- Datum: the foot's centre, x forward, y to the left.
- The part shuts the underside of a robot's foot and carries a circuit board with a tray above it. All of that goes in and out with it.
- Opening in the foot: x −102.5 to 70, y ±55. Round it is a recess 7 mm deep, x −106.5 to 82.5, y ±69.5, with corners of 14.5 mm radius.
- Six M4 threads in the recess: x −70, −8 and 54, y ±62.5.
- The board stands on six press-in posts, 4.2 mm across and 8 mm long: x −81, −16 and 49, y ±43.
- The tray stands on two such posts, 22 mm long: x −93 and 61, y 0.
- Nothing may reach below the sole, which bolts to a flat plate. Button-head screws are 2.2 mm high.
- Dry, indoors; 1,500 needed a year.

The posts need a firm press fit and the sole must stay clear, so the thickness comes first. With 4 mm of S235 in a 7 mm recess, the underside lies 3 mm above the sole. A button head takes 2.2 of that and leaves 0.8. The posts stand 4 mm deep in the plate, and the board stands 4 mm clear of it.

The blank is 188 by 138 mm with 14 mm corners, 0.5 mm smaller than the recess on every side. It is laser-cut flat. The six screw holes are 4.5 mm, for clearance. The eight post holes are drilled to 4.2 mm, the posts' own size, because the press fit asks for a rounder hole than a laser leaves. A plain post of 4.2 mm would have no interference there, and a drill cuts slightly over size, so the posts are self-clinching M3 ones, pressed in from below: they are made for a hole of 4.2 to 4.3 mm, and hold by a hexagonal head, 4.8 mm across, that is squeezed flush into the underside. The plate is made with plain round holes, because each head forms its own seat in the steel and would not hold in one cut beforehand. Zinc plating keeps rust away under the foot.

CAD program (OpenSCAD, mm):

```openscad
// Floor plate.

$fn = 96;

CLEAR_4 = 4.5;

function grid(us, vs) = [for (u = us, v = vs) [u, v]];

// The corner circles of a rounded rectangle.
function frame(u0, u1, v0, v1, r) = [
    [u1 - r, v0 + r, r],
    [u1 - r, v1 - r, r],
    [u0 + r, v1 - r, r],
    [u0 + r, v0 + r, r]
];

FLOOR_PLATE = frame(-106, 82, -69, 69, 14);
FLOOR_SCREWS = grid([-70, -8, 54], [-62.5, 62.5]);
FLOOR_THICK = 4;
TRAY_POSTS = grid([-77, 77], [0]);
BOARD_AT = [-16, 0];
BOARD_SCREWS = grid([-65, 0, 65], [-43, 43]);
POST_HOLE = 4.2;

function shifted(spots, centre) = [for (p = spots) p + centre];

// The outline that wraps the circles [u, v, radius].
module outline(circles) {
    hull()
        for (c = circles)
            translate([c[0], c[1]])
                circle(r = c[2]);
}

module holes(spots, d, start, end) {
    for (p = spots)
        translate([p[0], p[1], start])
            cylinder(d = d, h = end - start);
}

// The holes for the self-clinching posts stay round: each post's head presses its own seat into the underside.
module floor_plate() {
    difference() {
        linear_extrude(FLOOR_THICK)
            outline(FLOOR_PLATE);
        holes(FLOOR_SCREWS, CLEAR_4, -1, FLOOR_THICK + 1);
        holes(shifted(concat(BOARD_SCREWS, TRAY_POSTS), BOARD_AT), POST_HOLE, -1, FLOOR_THICK + 1);
    }
}

floor_plate();
```
